Needed: an earthing contact between a fibre module's metal shell and the cage it slides into, nose last. x in mm from the module's nose, y from its middle.

- Shell under the contact: 13.34 x 8.34, corners 0.4, from x=10.7 to 19.4; behind that 13.5 x 8.5.
- Nothing but springs may stand beyond 13.5 x 8.5.
- Cage walls: 0.25 outside that outline, on all four sides.
- Free space for spring ends: x=9.2–10.7, 0.3 deeper on the sides and latch face, 0.05 on the back.
- Latch face: keep clear of y=±3.0 up to x=13.9, and of y=±2.45 from x=14.4 to 18.0.
- Holds in that face: rounded shoulders facing inwards at y=±2.05, x=18.0–19.4, 0.85 deep; walls facing inwards at y=±5.57, x=16.25–18.05, 0.8 deep.
- Goes on from the rear, without tools left behind or loose parts.
- 300,000 a year.

A recess of 0.08 mm fixes the strip's thickness, and springs this thin call for 301 spring steel. It is blanked in a progressive die and formed round the shell's outline on a multi-slide.

Eighteen fingers, 1.2 mm wide, point towards the nose: six on the back, four on each side and four on the latch face. They rise at 9 degrees to 0.43 mm, so the cage bends them 0.18 mm. At 2.76 mm from the root that is 1.5 x 190,000 x 0.08 x 0.18 / 2.76² = 540 MPa and about 0.25 N each, low enough to spring back. Their tips turn inwards again, so they don't catch when the module is drawn out.

The band is open on the latch face, so it can be sprung over the larger rear. Each flap then holds itself: a hook bent square wraps the shoulder, and a barb at 35 degrees stands against the outer wall.

The model, in FreeCAD:

```python
"""EMI collar."""

import math

import FreeCAD as App
import Part
from FreeCAD import Vector

WIDTH = 13.5
HEIGHT = 8.5
BACK = 2.0                              # the module's top face, here underneath
BELLY = BACK + HEIGHT
STRIP, BEND_R = 0.08, 0.4
BAND_X = (13.7, 19.25)
FINGER_W, FINGER_PITCH, FINGER_TIP_R = 1.2, 1.6, 0.3
FINGER_RISE, FINGER_FALL = 9, 10        # degrees; all fingers alike, and low enough to spring back from the cage
FINGER_RUN = (2.65, 1.15)               # straight lengths before and after the crest
BELLY_FINGERS = (3.9, 5.5)
SIDE_FINGERS, BACK_FINGERS = 4, 6
FLAP_EDGE = [(BAND_X[0], 3.3), (14.1, 3.3), (14.6, 2.7)]
HOOK_X = 18.15
HOOK_Y = 2.45
HOOK_LEG = 0.3
WINDOW_X, WINDOW_Y = (16.0, 18.25), (4.6, 6.0)
BARB_X, BARB_ANGLE, BARB_LEG = (16.35, 17.95), 35, 0.85
SIDES = (1, -1)


def round_along(box, axis, r):
    """The box, with its edges along the axis rounded."""
    edges = [e for e in box.Edges if abs(e.tangentAt(e.FirstParameter).dot(axis)) > 0.99]
    return box.makeFillet(r, edges)


def bar(xs, width, zs, r):
    """A rounded section, drawn along x."""
    box = Part.makeBox(xs[1] - xs[0], width, zs[1] - zs[0], Vector(xs[0], -width / 2, zs[0]))
    return round_along(box, Vector(1, 0, 0), r)


def bent_strip(legs, width):
    """Strip that leaves the origin along +x, in the x-z plane. legs: (degrees of bend toward +z, straight length)."""
    x, z, heading = 0.0, 0.0, 0.0
    path = [(x, z, heading)]
    for angle, straight in legs:
        r = math.copysign(BEND_R + STRIP / 2, angle)
        middle, end = heading + math.radians(angle) / 2, heading + math.radians(angle)
        on_arc = [
            (x + r * (math.sin(a) - math.sin(heading)), z + r * (math.cos(heading) - math.cos(a)), a)
            for a in (middle, end)
        ]
        heading = end
        x = on_arc[1][0] + straight * math.cos(heading)
        z = on_arc[1][1] + straight * math.sin(heading)
        path += on_arc + [(x, z, heading)]

    # both skins of the strip, half its thickness off the path
    upper, lower = [
        [Vector(px - d * math.sin(a), -width / 2, pz + d * math.cos(a)) for px, pz, a in path]
        for d in (STRIP / 2, -STRIP / 2)
    ]
    edges = []
    for i in range(0, len(path) - 1, 3):
        edges.append(Part.Arc(upper[i], upper[i + 1], upper[i + 2]).toShape())
        edges.append(Part.LineSegment(upper[i + 2], upper[i + 3]).toShape())
    edges.append(Part.LineSegment(upper[-1], lower[-1]).toShape())
    for i in range(len(path) - 1, 0, -3):
        edges.append(Part.LineSegment(lower[i], lower[i - 1]).toShape())
        edges.append(Part.Arc(lower[i - 1], lower[i - 2], lower[i - 3]).toShape())
    edges.append(Part.LineSegment(lower[0], upper[0]).toShape())
    return Part.Face(Part.Wire(edges)).extrude(Vector(0, width, 0))


def place(part, origin, x_dir, normal):
    """The part, moved into the frame given by its origin, x direction and normal."""
    x_dir, normal = Vector(*x_dir), Vector(*normal)
    placed = part.copy()
    placed.Placement = App.Placement(
        Vector(*origin), App.Rotation(x_dir, normal.cross(x_dir), normal, "ZXY")
    )
    return placed


def finger_rows():
    """Places of the fingers across the back and across each side, from their middles."""
    return [[(k - (n - 1) / 2) * FINGER_PITCH for k in range(n)] for n in (BACK_FINGERS, SIDE_FINGERS)]


finger = bent_strip([(FINGER_RISE, FINGER_RUN[0]), (-FINGER_RISE - FINGER_FALL, FINGER_RUN[1])], FINGER_W)
tip = max(finger.Faces, key=lambda f: f.CenterOfMass.x)
finger = finger.makeFillet(FINGER_TIP_R, [e for e in tip.Edges if e.Length < FINGER_W / 2])
hook = bent_strip([(-90, HOOK_LEG)], BAND_X[1] - HOOK_X)
barb = bent_strip([(-BARB_ANGLE, BARB_LEG)], BARB_X[1] - BARB_X[0])
top, side, root = BELLY - STRIP / 2, (WIDTH - STRIP) / 2, BAND_X[0]
back_row, side_row = finger_rows()
roots = [((root, y, BACK + STRIP / 2), (0, 0, -1)) for y in back_row]
for s in SIDES:
    roots += [((root, s * side, (BACK + BELLY) / 2 + z), (0, s, 0)) for z in side_row]
    roots += [((root, s * y, top), (0, 0, 1)) for y in BELLY_FINGERS]

collar = bar(BAND_X, WIDTH, (BACK, BELLY), BEND_R + STRIP).cut(
    bar(BAND_X, WIDTH - 2 * STRIP, (BACK + STRIP, BELLY - STRIP), BEND_R)
)
edge = FLAP_EDGE + [(HOOK_X, FLAP_EDGE[-1][1]), (HOOK_X, HOOK_Y), (BAND_X[1], HOOK_Y)]
outline = [Vector(x, -y, BELLY) for x, y in edge] + [Vector(x, y, BELLY) for x, y in edge[::-1]]
gap = Part.Face(Part.makePolygon(outline + outline[:1])).extrude(Vector(0, 0, -1))
collar = collar.cut(gap)
springs = []
for s in SIDES:
    window = Part.makeBox(
        WINDOW_X[1] - WINDOW_X[0],
        WINDOW_Y[1] - WINDOW_Y[0],
        1,
        Vector(WINDOW_X[0], min(s * y for y in WINDOW_Y), BELLY - 1),
    )
    collar = collar.cut(round_along(window, Vector(0, 0, 1), 0.15))
    springs += [
        place(barb, (sum(BARB_X) / 2, s * WINDOW_Y[0], top), (0, s, 0), (0, 0, 1)),
        place(hook, ((HOOK_X + BAND_X[1]) / 2, s * HOOK_Y, top), (0, -s, 0), (0, 0, 1)),
    ]
for at, out in roots:
    springs.append(place(finger, at, (-1, 0, 0), out))

result = collar.multiFuse(springs).removeSplitter()
Part.show(result)
```
